Each half of a packaging cell has an electrical cabinet on its roof. Design its floor, back and top; side sheets and doors are separate. 24 a year.

Datum: middle of the doors' front face, heights from the roof sheet.
- Doors fill the first 20 mm of depth. They need an edge to close on, above and below, and latch tongues grip behind it.
- Side sheets, 1.5 mm thick, have their outer faces at x = ±592. Top at 588 mm.
- Equipment stands 278 mm off the back wall; a fan in the door reaches to 90 mm depth. Leave about 50 mm for leads.
- Its plate weighs 40 kg loaded and hangs on M6 screws at x = ±540, heights 149 and 519.
- Screw tips protrude behind it at x = -533 and -157, heights 274 and 464.
- Cable entries, 200 × 56 mm with round ends: x = ±440, height 59.
- Mains inlet, 56 mm: x = -235, height 59, M4 screws 36 mm either side.
- Frame screws, M6: x = ±170 and ±500, 60 mm deep.
- An M6 earth stud, a separate part, is welded upright on the floor at x = -100, 300 mm deep.

I fold floor, back, top and both front edges from one sheet, so the only seams are at the welded sides. The blank is about 1.43 m by 1.18 m, in 1.5 mm DC01.

Depth follows from the contents: 90 mm for the fan, 50 for leads and 278 for equipment put the back's inner face at 418.5 mm and its outer face at 420. The width is 1,181 mm, which leaves 1.5 mm for each side sheet.

At the front, lips 25 mm high turn up from the floor and down from the top. The doors close on them, the latches grip behind them, and they stiffen the long open edges.

All openings in the back are laser-cut while the sheet is flat: two cable slots, the inlet with its screw holes, four 6.6 mm holes for the plate and four of 5.5 mm that give the screw tips room. Each plate screw carries only about 100 N. Powder coating follows once the sides and the earth stud are welded on, with the stud masked so that its contact face and thread stay bare.

The model, in build123d:

```python
"""Cabinet shell. z = 0 is at half its height, 294 mm above the roof sheet."""

from collections import namedtuple
from build123d import *

FRAME_TOP = 2160
CELL_TOP = 2750
Tube = namedtuple("Tube", "w h wall r")
FRAME_TUBE = Tube(120, 120, 5, 10)
ROOF_T, SHEET_T, SHEET_R = 2, 1.5, 1.5
BAND_Z = FRAME_TOP + ROOF_T
BAND_H = CELL_TOP - BAND_Z
CABINET_W, CABINET_D, CABINET_LIP, CABINET_DOOR_T = 1184, 400, 25, 20
CABINET_SCREWS = (-500, -170, 170, 500)
PITCH = {3: 0.5, 4: 0.7, 5: 0.8, 6: 1, 8: 1.25, 10: 1.5, 12: 1.75, 16: 2, 24: 3}
CLEAR = {3: 3.4, 4: 4.5, 5: 5.5, 6: 6.6, 8: 9, 10: 11, 12: 13.5, 16: 17.5}
UP = (0, 0, 1)
Bore = namedtuple("Bore", "at along d depth kind blind", defaults=("drill", False))


def core_size(bore):
    """The drill that goes before the tap or the reamer."""
    return {"tap": round(bore.d - PITCH.get(bore.d, 1.5) + 0.01, 1), "ream": bore.d - (0.2 if bore.d <= 13 else 0.5), "drill": bore.d}[bore.kind]


def core_depth(bore):
    """How deep the drill's full diameter goes in a blind hole."""
    return bore.depth + {"tap": 3 * PITCH.get(bore.d, 1.5), "ream": 0.5, "drill": 0}[bore.kind]


def drill(bores):
    """Takes the holes out of the part that is being built."""
    cuts = []
    for bore in bores:
        mouth = Plane(bore.at, z_dir=bore.along)
        cuts.append(Solid.make_cylinder(bore.d / 2, bore.depth, mouth))
        if bore.blind:
            r, deep = core_size(bore) / 2, core_depth(bore)
            if deep > bore.depth:
                cuts.append(Solid.make_cylinder(r, deep - bore.depth, mouth.offset(bore.depth)))
            cuts.append(Solid.make_cone(r, 0, 0.6 * r, mouth.offset(deep)))
    add(cuts, mode=Mode.SUBTRACT)


def pad(outline, z0, z1, mode=Mode.ADD):
    """Extrudes a sketch from z0 to z1 in the part that is being built."""
    extrude(Pos(0, 0, z0) * outline, z1 - z0, dir=UP, mode=mode)


def bent_section(points, thickness, radius):
    """The section of a strip whose middle line runs through the points."""
    with BuildSketch() as section:
        with BuildLine():
            FilletPolyline(*points, radius=radius + thickness / 2)
        trace(line_width=thickness)
    return section.sketch.clean()


def bent_strip(points, thickness, radius, z0, z1):
    with BuildPart() as strip:
        for face in bent_section(points, thickness, radius).faces():
            pad(face, z0, z1)
    return strip.part


def upright(y):
    """A sketch plane at y, with x to the right and the sketch's y up; it extrudes toward -y."""
    return Plane.XZ.offset(-y)


CABINET_BACK = CABINET_DOOR_T + CABINET_D
SHELL_HALF = CABINET_W / 2 - SHEET_T
MOUNTING_RISE = 40
MOUNTING_SCREWS = (1080, 370)
CABLE_SLOT, CABLE_SLOT_X, CABLE_SLOT_Z = (200, 56), 440, -235
INLET_X, INLET_CUT, INLET_SCREWS = -235, 56, (-36, 36)
RAIL_X = -345
RAIL_ROWS = (130, -60)
RAIL_SCREWS = (-188, 188)
RAIL_HOLES = [(RAIL_X + x, y) for y in RAIL_ROWS for x in RAIL_SCREWS]

z, front, back = (BAND_H - SHEET_T) / 2, CABINET_DOOR_T + SHEET_T / 2, CABINET_BACK - SHEET_T / 2
lip = BAND_H / 2 - CABINET_LIP
with BuildPart() as shell:
    add(Rot(0, 90, 0) * bent_strip([(-lip, front), (-z, front), (-z, back), (z, back), (z, front), (lip, front)], SHEET_T, SHEET_R, -SHELL_HALF, SHELL_HALF))
    with BuildSketch(upright(CABINET_BACK)):
        with Locations((-CABLE_SLOT_X, CABLE_SLOT_Z), (CABLE_SLOT_X, CABLE_SLOT_Z)):
            SlotOverall(*CABLE_SLOT)
        with Locations((0, MOUNTING_RISE)), GridLocations(*MOUNTING_SCREWS, 2, 2):
            Circle(CLEAR[6] / 2)
        with Locations([(x, y + MOUNTING_RISE) for x, y in RAIL_HOLES]):
            Circle(CLEAR[5] / 2)
        for x, d in ((0, INLET_CUT), *((x, CLEAR[4]) for x in INLET_SCREWS)):
            with Locations((INLET_X + x, CABLE_SLOT_Z)):
                Circle(d / 2)
    extrude(amount=SHEET_T, mode=Mode.SUBTRACT)
    drill([Bore((x, FRAME_TUBE.w / 2, -BAND_H / 2), UP, CLEAR[6], SHEET_T) for x in CABINET_SCREWS])

result = shell.part
```
